Inner half of a walking toy's hollow leg, driven by a crank. Datum: floor, seam x = 0, gearbox toward +x, front −y.

- Hip rod 4 mm at y 0, z 195; ankle pin 3 mm at z 25.
- Crank centre z 165: throw 2.5, acetal pin 4 mm, reaching from x 12.6 to 6.4. A fixed 13 mm collar round it ends at x 13 and must stop the swing. Leg held at mid-swing: 44 N from the pin.
- Fixed stub, 7.2 mm, at y −16, z 195, carries a link, 4.4 × 3 mm (x 0.3 to 3.3), down to a 3 mm foot pin at z 25.
- Push rod, 6 × 3 mm (x 7 to 10), hangs on the crank pin and slides at y 0; its top rises to z 171.5.
- Outer half: 2.6 × 8 mm tapping screws at y 9.5, z 177, 98, 60, each over a 5.6 mm socket 1 mm deep for this half's boss; lip 1.3 mm high on the front edge, z 49 to 102.
- Seam, front and back y: −22, 11.5 at z 21; −23.5, 24.5 at z 78; −21, 20 at z 105 to 129; −17, 6 at z 205.
- Knee cover: 3 mm pegs at z 111, 123.
- Toy's middle: x 30. The other leg swings the opposite way, and its tongue crosses below this one's, with its top at z 149.4.
- Gearbox: underside z 153.4 above the tongues; pad round the hip rod ends at x 19.9.
- Foot: cheek beside the ankle at x 17.6.
- 100,000 a year.

This half is the tray of the leg: link and push rod are laid in it before the other half closes. Everything therefore opens toward the seam or toward the gearbox, and a two-part mould makes it in ABS.

The crank pin works in an upright slot 4.2 mm wide, so it moves the leg only fore and aft: asin(2.5/30) = 4.8° each way. The slot's wall is 1.8 mm and its sides are flat, so the pin bears on a line. By Hertz, with 2,800 MPa for acetal and 2,300 MPa for ABS, 44 N gives a peak of about 75 MPa in a band 0.4 mm wide. ABS that yields at 45 MPa begins to give there, so a held leg can press a mark into the slot. At about 0.02 mm deep, it is small beside the slot's 0.2 mm of play.

Round the slot is a pocket 18.2 mm across. That is the 13 mm collar plus the throw and 0.1 mm on each side. At the end of the swing the pocket meets the collar, and a forced leg loads the housing as well as the crank.

As the leg swings, the stub and the foot pin at y −16 move up and down in it by 1.3 mm, so their openings are taller than wide. Notched ribs guide the link at three heights and the push rod at the lower two; the push rod ends below z 185, where its notch stands empty. Hip and ankle bores have 0.1 mm of play. A tongue on the thigh reaches just past the toy's middle.

The model, in CadQuery:

```python
"""Right leg inner."""

import math
import cadquery as cq

WALL = 1.8
SKIN_DRAFT, RIB_DRAFT = 2.0, 0.6
FIT = 0.2  # play between mouldings that sit in one another
PILOT_D, BOSS_D = 2.2, 5.4
SPIGOT = 1.0  # each boss enters the end of its screw well
LIP_H, LIP_DEPTHS, LIP_PLAY = 1.3, (0.85, 1.6), 0.08  # stepped lip in a seam: its height, and how far its faces lie under the skin
LEG_X = 30
FOOT_X = 32
HIP_Z, CRANK_Z, ANKLE_Z = 195, 165, 25
THROW, LINK_Y = 2.5, -16  # crank radius; the link runs this far ahead of the leg's axis
LEG = ((21, -15.5, 19.5, -22, 11.5, 3.2), (33, -16.3, 19.6, -22, 17.5, 3), (46, -16.6, 19.6, -22, 21, 2.8), (60, -17.8, 19.4, -22.5, 22, 2.7),
       (78, -18.8, 19.3, -23.5, 24.5, 2.6), (94, -17.2, 16.8, -22.5, 23, 2.6), (105, -14.3, 14.3, -21, 20, 2.8), (129, -14.3, 14.3, -21, 20, 2.8),
       (137, -18, 16, -22.8, 21.5, 2.7), (149, -19.7, 17.5, -23.5, 23, 2.7), (162, -19.7, 16.3, -22.5, 22, 2.4), (180, -19.7, 12, -22.5, 18, 3),
       (195, -19.7, 7.5, -22.5, 14, 3.2), (201, -19.3, 6, -22, 11, 3.2), (205, -16, 3.5, -17, 6, 3))
SHIN_TRIM = ((-1, 47.5), (30, 48), (30, 54.6), (4.8, 55), (4.8, 87), (14, 95), (30, 95.5), (30, 103.6), (-1, 104))
CALF_FIN = ((-5, 68), (4, 70), (6, 82), (2, 92), (-6, 90), (-8, 80))
KNEE_PEGS = (111, 123)
KNEE_PEG_D = 3
KNEE_DISC, KNEE_RIBS = (3, 117, 13), (-3.2, 0, 3.2)  # y, z and diameter; ribs across it
THIGH_TAB_Y, THIGH_TAB_Z = -3, 151.2  # tongue that crosses between the thighs
LEG_SCREWS, LEG_SCREW_Y, LEG_GUIDES = (177, 98, 60), 9.5, (185, 150, 70)
LEG_LIP = (49, 102)  # down the shin; hip rod, knee cover and ankle pin align the rest of the seam
LINK_X, PUSH_ROD_X, LINK_T, LINK_W, PUSH_ROD_W = -3.3, -10, 3, 4.4, 6  # inner faces and sizes of link and push rod
HIP_ROD_D = 4
CRANK_PIN_D = 4
STOP_D, STOP_PLAY = 13, 0.1  # the gearbox's collar round each crank, on which the thigh's pocket stops at both ends of its swing
STUB_ROOT_D = 7.2
RUN = 0.2  # running play of moulded eyes
LINK_RUN = 0.1  # at the four corners of leg and link: 0.7 degrees of pitch while the weight is on the legs
COLLAR_OPENING = (19.5, -24.2, 23)
ANKLE_PIN_D = 3
POCKET_X = PUSH_ROD_X - 0.4 - WALL
POCKET_D = STOP_D + 2 * (THROW + STOP_PLAY)
X, Y, Z = cq.Vector(1, 0, 0), cq.Vector(0, 1, 0), cq.Vector(0, 0, 1)


def tan(angle):
    return math.tan(math.radians(angle))


def running(lengths):
    """Running total of lengths, from 0."""
    out = [0]
    for length in lengths:
        out.append(out[-1] + length)
    return out


def bisect(values, x):
    """How many of the rising values are not above x."""
    return sum(v <= x for v in values)


def prism(y0, y1, z0, z1, start, end, draft=0, r=0):
    """A rectangle with corners rounded by r, drawn out along x from start to end, narrowing by the draft."""
    plane = cq.Plane(origin=(start, (y0 + y1) / 2, (z0 + z1) / 2), xDir=(0, 1, 0), normal=(math.copysign(1, end - start), 0, 0))
    outline = cq.Sketch().rect(y1 - y0, z1 - z0)
    if r:
        outline = outline.vertices().fillet(r)
    return cq.Workplane(plane).placeSketch(outline).extrude(abs(end - start), taper=draft)


def peg(at, way, d, length, draft=0):
    """A round post or hole from a point, narrowing by the draft (widening, if that is negative)."""
    if draft:
        return cq.Solid.makeCone(d / 2, d / 2 - length * tan(draft), length, cq.Vector(at), way)
    return cq.Solid.makeCylinder(d / 2, length, cq.Vector(at), way)


def united(solids):
    first, *others = solids
    body = cq.Workplane(obj=first)
    for solid in others:
        body = body.union(solid)
    return body


def fine_rows(rows, count=400):
    """Rows at small even steps, on curves that pass through the given rows and never overshoot them."""
    steps = [math.hypot(b[0] - a[0], max(abs(v - u) for u, v in zip(a[1:5], b[1:5]))) for a, b in zip(rows, rows[1:])]
    rates = [[(v - u) / h for u, v in zip(a, b)] for a, b, h in zip(rows, rows[1:], steps)]
    slopes = [rates[0], *([2 * p * q / (p + q) if p * q > 0 else 0 for p, q in zip(a, b)] for a, b in zip(rates, rates[1:])), rates[-1]]
    starts, out = running(steps), []
    for i in range(count + 1):
        s = starts[-1] * i / count
        k = min(bisect(starts, s) - 1, len(steps) - 1)
        t, h = (s - starts[k]) / steps[k], steps[k]
        out.append([(1 + 2 * t) * (1 - t) ** 2 * a + t * (1 - t) ** 2 * h * p + t * t * (3 - 2 * t) * b + t * t * (t - 1) * h * q
                    for a, b, p, q in zip(rows[k], rows[k + 1], slopes[k], slopes[k + 1])])
    return out


FINE = fine_rows(LEG)


def row_at(z, wall=0):
    """The row at a height, for the surface that lies wall inside the skin (outside it, if negative)."""
    k = min(max(bisect([r[0] for r in FINE], z), 1), len(FINE) - 1)
    t = min(max((z - FINE[k - 1][0]) / (FINE[k][0] - FINE[k - 1][0]), 0), 1)
    here = [z, *(a + (b - a) * t for a, b in zip(FINE[k - 1][1:], FINE[k][1:]))]
    near = [(r, math.copysign(math.sqrt(wall ** 2 - (r[0] - z) ** 2), wall)) for r in (*FINE, here) if abs(r[0] - z) <= abs(wall)]
    pick = min if wall > 0 else max
    return [z, *(s * pick(s * r[i] - rise for r, rise in near) for i, s in zip((1, 2, 3, 4), (-1, 1, -1, 1))), here[5]]


def spans(row):
    """Middle and half width of a row in the seam, and its height over the seam on the inner side."""
    return (row[3] + row[4]) / 2, (row[4] - row[3]) / 2, abs(row[1])


def skin_height(u, z):
    """How far the skin stands from the seam over a point of it."""
    row = row_at(z)
    middle, half, high = spans(row)
    return high * (1 - (abs(u - middle) / (half - high * tan(SKIN_DRAFT))) ** row[5]) ** (1 / row[5])


def section(row, lean, shear, below):
    """Half a rounded section, leaning in from the seam and carried on below it."""
    middle, half, high = spans(row)
    lean = min(lean, 0.5 * half / high)
    turns = [k * math.pi / 400 for k in range(1, 400)]
    rises = [math.sin(t) ** (2 / row[5]) * high for t in turns]
    fine = [(half + lean * below, -below), *(((half - lean * h) * math.copysign(abs(math.cos(t)) ** (2 / row[5]), math.cos(t)), h)
                                             for t, h in zip(turns, rises)), (-half - lean * below, -below)]
    place = lambda u, h: cq.Vector(-h, u, shear * h)
    fine = [place(middle + u, h) + Z * row[0] for u, h in fine]
    run = running((b - a).Length for a, b in zip(fine, fine[1:]))
    points = [fine[0]]
    for k in range(1, 16):
        s = run[-1] * k / 16
        i = bisect(run, s) - 1
        points.append(fine[i] + (fine[i + 1] - fine[i]) * ((s - run[i]) / (run[i + 1] - run[i])))
    points.append(fine[-1])
    ways = [place(-lean, way).normalized() * (run[-1] / 16) for way in (1, -1)]
    return cq.Edge.makeSpline(points, tangents=ways, parameters=[float(k) for k in range(17)], scale=False)


def skin(wall=0.0, past=1.0):
    """The inner half of the leg, or of the room wall inside it. The room runs past the open end; both ends have draft."""
    low = LEG[0][0] - past * (wall > 0)
    high = LEG[-1][0] - wall * (0.85 if wall < 0 else 1)
    fine = [row_at(low + (high - low) * (1 - math.cos(k * math.pi / 240)) / 2, wall) for k in range(241)]
    run = running(math.hypot(b[0] - a[0], max(abs(v - u) for u, v in zip(a[1:5], b[1:5]))) for a, b in zip(fine, fine[1:]))
    count, wires = min(max(round(run[-1] / 4.5), 12), 36), []
    for i in range(count + 1):
        s = run[-1] * i / count
        k = min(bisect(run, s), len(run) - 1)
        row = [a + (b - a) * (s - run[k - 1]) / (run[k] - run[k - 1]) for a, b in zip(fine[k - 1], fine[k])]
        shear = tan(1.5) * (1 - 2 * (row[0] - low) / (high - low))
        arch = section(row, tan(SKIN_DRAFT), shear, 1.0 + 0.2 * wall)
        wires.append(cq.Wire.assembleEdges([arch, cq.Edge.makeLine(arch.endPoint(), arch.startPoint())]))
    return cq.Workplane(obj=cq.Solid.makeLoft(wires))


def rebate(z0, z1):
    """Step in the wall along the front of the seam, for the other half's lip."""
    z0, z1 = z0 - 0.3, z1 + 0.3
    count = round((z1 - z0) / 4)
    heights = [z0 + (z1 - z0) * k / count for k in range(count + 1)]
    a, b = ([(row_at(z, depth)[3], z) for z in heights] for depth in (LIP_DEPTHS[0] - LIP_PLAY, WALL + 0.5))
    return (cq.Workplane("YZ", origin=(0.5, 0, 0))
            .moveTo(*a[0]).spline(a[1:], includeCurrent=True)
            .lineTo(*b[-1]).spline(b[-2::-1], includeCurrent=True)
            .close().extrude(-(0.5 + LIP_H + FIT)))


def boss(at, way, reach):
    return peg(at + way * SPIGOT, -way, BOSS_D, reach + SPIGOT, -RIB_DRAFT)


def pilot(at, way, depth):
    return peg(at + way * (SPIGOT + 0.1), -way, PILOT_D, depth + SPIGOT + 0.1, RIB_DRAFT)


def leg_screws():
    return [cq.Vector(0, LEG_SCREW_Y, z) for z in LEG_SCREWS]


def knee_holes():
    return [peg((0, -25, z), Y, KNEE_PEG_D + FIT / 2, 7) for z in KNEE_PEGS]


def crank_pocket():
    return peg((POCKET_X, 0, CRANK_Z), -X, POCKET_D, 12, -RIB_DRAFT)


def leg_holes():
    """Hip and ankle bores, and a notch in which the link's lower pin rises and falls."""
    across = lambda z, d: peg((-30, 0, z), X, d + LINK_RUN, 60)
    half = ANKLE_PIN_D / 2 + 0.5
    return [across(HIP_Z, HIP_ROD_D), across(ANKLE_Z, ANKLE_PIN_D),
            prism(LINK_Y - half, LINK_Y + half, 10, ANKLE_Z + half + 1.4, -30, 30, r=1.8)]


def stub_window():
    half = STUB_ROOT_D / 2 + 0.5
    return prism(LINK_Y - half, LINK_Y + half, HIP_Z - half - 1.4, HIP_Z + half + 1.4, LINK_X - 1, -22, RIB_DRAFT, half - 0.1)


def near_seam(z0, z1, x):
    return cq.Workplane(origin=(-x, -30, z0)).box(x + 0.5, 20, z1 - z0, centered=False)


def on_side():
    return cq.Workplane("YZ", origin=(-10, 0, 0))


def raised_trim():
    """(height, solid) pairs; the skin is raised by that height inside the solid."""
    knee_y, knee_z, knee_d = KNEE_DISC
    low = (cq.Workplane("XZ").polyline([(-x, z) for x, z in SHIN_TRIM]).close().extrude(35, both=True)
           .union(near_seam(143, 157, 1.2)))
    for z in (151, 154):
        low = low.union(near_seam(z, z + 1.3, 8))
    high = (near_seam(92.5, 99, 4.5)  # shin clasp, knee disc
            .union(peg((-8, knee_y, knee_z), -X, knee_d, 15))
            .union(on_side().polyline(CALF_FIN).close().offset2D(-1, "intersection").extrude(-20)))
    fin = on_side().polyline(CALF_FIN).close().extrude(-20).edges("|X").fillet(1)
    fin_middle = on_side().polyline(CALF_FIN).close().offset2D(-2.2, "intersection").extrude(-20).edges("|X").fillet(0.6)
    highest = fin.cut(fin_middle)
    for z in KNEE_RIBS:
        highest = highest.union(prism(knee_y - 4, knee_y + 4, knee_z + z - 0.8, knee_z + z + 0.8, -10, -30, r=0.6))
    return [(0.8, low), (1.5, high), (2.4, highest)]


def guide(y0, y1, z, tip, y, w, floor):
    """A rib with a notch in which a rod of the linkage runs."""
    rib = prism(y0, y1, z - 0.95, z + 0.95, -22, tip, RIB_DRAFT)
    notch = prism(y - w / 2, y + w / 2, z - 3, z + 3, floor + LINK_T + 1, floor - RUN, RIB_DRAFT)
    return rib.cut(notch)


def leg_half():
    """The inner half of the left leg: the skin with its raised trim, hollowed round its bosses and ribs, with its windows and holes."""
    cheek = FOOT_X - LEG_X - (COLLAR_OPENING[0] - 0.2)
    ankle = peg((cheek, 0, ANKLE_Z), X, 6.6, 3)
    rod_top, rod_half = PUSH_ROD_X + LINK_T + 0.3, PUSH_ROD_W / 2 + 2
    inside = [boss(p, X, 25) for p in leg_screws()]
    inside += [peg((-14, 0, HIP_Z), -X, 7.2, 8, -RIB_DRAFT),
               peg((POCKET_X + WALL, 0, CRANK_Z), -X, POCKET_D + 3.2, 12, -RIB_DRAFT),
               peg((POCKET_X + WALL, 0, ANKLE_Z), -X, 6.4, 8)]
    for z in LEG_GUIDES:
        inside += [guide(-rod_half, rod_half, z, rod_top - 0.1, 0, PUSH_ROD_W + 0.4, PUSH_ROD_X),
                   guide(-26, LINK_Y + LINK_W / 2 + 2.4, z, -LIP_H - 0.4, LINK_Y, LINK_W + 0.6, LINK_X)]
    inside = united(inside)

    reach = THROW + (CRANK_PIN_D + RUN) / 2 + 0.2
    slot = prism(-(CRANK_PIN_D + RUN) / 2, (CRANK_PIN_D + RUN) / 2, CRANK_Z - reach, CRANK_Z + reach, PUSH_ROD_X, PUSH_ROD_X - 4, r=2)
    cuts = united([*(pilot(p, X, skin_height(p.y, p.z) - 2.2) for p in leg_screws()), *leg_holes(), *knee_holes(),
                   crank_pocket(), slot, stub_window()])

    beyond_seam = cq.Workplane(origin=(0, -200, -200)).box(100, 400, 600, centered=False)
    shell = skin()
    for height, areas in raised_trim():
        shell = shell.union(skin(-height).intersect(areas))
    return (shell.cut(beyond_seam)
            .union(ankle)
            .cut(skin(WALL).cut(inside))
            .union(inside.intersect(beyond_seam))
            .cut(rebate(*LEG_LIP))
            .cut(cuts))


def inner_leg():
    z = THIGH_TAB_Z
    return leg_half().union(prism(THIGH_TAB_Y - 5, THIGH_TAB_Y + 1.8, z - 1.2, z + 1.2, -18.6, -LEG_X - 2, 1, 0.6))


result = inner_leg().mirror("YZ")
```
